- Serves as a strut between a toy boat and its gearbox, and as a puppy's hind leg.
- Datum: centre of the foot's tip; x along the leg, y across.
- Boat: the foot enters a 3 mm socket, 4.4 mm deep. At the other end, a 3 mm socket opens at x = 34.8, y = 4.2, is 8.2 mm deep and grips from 3.4 mm in. Before it, from x = 31.6, two ribs 3.3 mm apart can keep the leg from turning.
- Puppy: the same end enters a hollow from y = -0.5 to 8.9, whose 3 mm socket opens at x = 36.3 and grips from 1.7 mm in. The leg must also hold the edge of a plate 2.2 mm thick, lying from x = 27 to 29.2 with its edge at y = 3.3.
- Hand pushes up to 40 N along x.
- 200,000 a year.

Both uses share the upper end, so one peg must reach both sockets. It is 3 mm across with a round tip and runs from x = 34.8 to 40.6. That puts 4.3 mm of it into the puppy's socket, which starts further in. Below the peg, a tab 2.9 mm thick fits between the boat's ribs and inside the puppy's hollow.

The plate is held in a notch cut from the side to y = 3.3. A small land narrows it to 2.14 mm, so one jaw gives 0.06 mm and grips. The notch is clear at its root, which lets that jaw spring, and its mouth is flared.

The leg is hollow at the back, and the hollow stops 1.1 mm short of the notch. That leaves a neck of about 14 mm², on which a 40 N push puts 40 / 14 = 3 MPa of compression. The push also bends it: on the peg, at y = 4.2, it runs 3.5 mm beside the neck's middle, and 40 × 3.5 = 140 N·mm over a section modulus of about 18 mm³ adds 8 MPa. The hollow sets that middle 0.4 mm toward the leg's face, which adds some 2 MPa more. That makes about 13 MPa, a third of ABS's yield stress of about 40 MPa. It is moulded with the parting on the middle plane of the round foot.

CAD program (build123d, mm):

```python
"""Peg leg left."""

from math import radians, tan
from build123d import *

WALL, DRAFT, THROUGH = 1.1, 1, 30
PEG = 3.0
LEAD_IN = 0.3
GUIDE = 0.06
GRIP = 0.06  # by so much the plate spreads the notch that holds it
WING_T = 2.2
LEG_T, LEG_EDGE, LEG_ROUND, FOOT_L, LEG_L = 4.4, 1.5, 2.0, 4.2, 31.6
ANKLE = [(FOOT_L, 2.0), (5.6, 3.05), (9.0, 4.8)]  # x and radius of the blend from foot to leg
PEG_LEG = [(FOOT_L, -1.8), (6, -2.6), (LEG_L, -2.1), (LEG_L, 9.5), (27, 8.9), (6, 3.0), (FOOT_L, 1.8)]
LEG_PEG_Y, LEG_PEG_END, LEG_TAB, NOTCH_X, NOTCH_Y = 4.2, 40.6, (0.8, 8.6, 34.8, 2.9), 27.0, 3.3


def block(x0, x1, y0, y1, z0, z1, r=0, draft=DRAFT):
    """A pad or pocket with these sizes at z0, narrowing toward z1 by the draft."""
    with BuildPart() as pad:
        for z, less in ((z0, 0), (z1, abs(z1 - z0) * tan(radians(draft)))):
            with BuildSketch(Plane.XY.offset(z)), Locations(((x0 + x1) / 2, (y0 + y1) / 2)):
                size = abs(x1 - x0) - 2 * less, abs(y1 - y0) - 2 * less
                RectangleRounded(*size, r - less) if r else Rectangle(*size)
        loft(ruled=True)
    return pad.part


def turned(profile, start, way):
    """A round feature: (radius, distance) points, revolved about a line."""
    with BuildPart() as part:
        with BuildSketch(Plane.XZ):
            Polygon((0, profile[0][1]), *profile, (0, profile[-1][1]), align=None)
        revolve(axis=Axis.Z)
    return Plane(start, z_dir=way).location * part.part


def rod(start, end, d, draft=0):
    way = Vector(end) - Vector(start)
    return turned([(d / 2, 0), (d / 2 - way.length * tan(radians(draft)), way.length)], start, way)


def round_peg(start, way, length, draft=0):
    """A peg with a ball end; one that lies in the mould's parting needs no draft."""
    with BuildPart() as part:
        add(rod((0, 0, 0), (0, 0, length), PEG, draft))
        fillet(part.edges().sort_by(Axis.Z)[-1], PEG / 2 - LEAD_IN)
    return Plane(start, z_dir=way).location * part.part


def leg_hollow(outline, wall):
    """The plan of the hollow in a leg's back; the pegged leg stays solid round its notch."""
    with BuildSketch() as hollow:
        Polygon(*outline, align=None)
        offset(amount=-wall, kind=Kind.INTERSECTION)
        if outline is PEG_LEG:
            with Locations((NOTCH_X - wall, NOTCH_Y - wall)):
                Rectangle(THROUGH, THROUGH, align=Align.MIN, mode=Mode.SUBTRACT)
    return hollow.sketch


def leg_shell(outline):
    """A tapered leg, rounded on its outer face and hollow behind, with a round foot."""
    with BuildPart() as leg:
        with BuildSketch(Plane.XY.offset(-LEG_T / 2)):
            Polygon(*outline, align=None)
        extrude(amount=LEG_T)
        fillet(leg.edges().group_by(Axis.Z)[-1].filter_by(lambda e: e.bounding_box().size.X > 15), LEG_ROUND)
        with BuildSketch():
            with BuildLine():
                ThreePointArc(*ANKLE)
                Polyline(ANKLE[-1], (ANKLE[-1][0], 6), (0, 6), (0, ANKLE[0][1]), ANKLE[0])
            make_face()
        revolve(axis=Axis.X, mode=Mode.SUBTRACT)
        with BuildSketch(Plane.XY.offset(-LEG_T / 2)):
            add(leg_hollow(outline, WALL))
        extrude(amount=LEG_T - LEG_EDGE, mode=Mode.SUBTRACT)
        add(round_peg((FOOT_L, 0, 0), (-1, 0, 0), FOOT_L))
    return leg.part


y0, y1, end, thickness = LEG_TAB
with BuildPart() as leg:
    add(leg_shell(PEG_LEG))
    add(block(LEG_L, end, y0, y1, -thickness / 2, thickness / 2, 0, 0))
    add(round_peg((end, LEG_PEG_Y, 0), (1, 0, 0), LEG_PEG_END - end))
    with BuildSketch():  # the notch that grips the plate
        x0, x1 = NOTCH_X, NOTCH_X + WING_T  # clear at its root, so that its jaw springs
        Polygon((x0 - GUIDE, NOTCH_Y), (x1, NOTCH_Y), (x1, NOTCH_Y + 3), (x1 + 0.6, NOTCH_Y + 3.6), (x1 + 0.6, 10), (x0 - GUIDE, 10),
                (x0 - GUIDE, NOTCH_Y + 3.6), (x0 + GRIP, NOTCH_Y + 3), (x0 + GRIP, NOTCH_Y + 2), (x0 - GUIDE, NOTCH_Y + 1.6), align=None)
    extrude(amount=LEG_T, both=True, mode=Mode.SUBTRACT)

result = leg.part
```
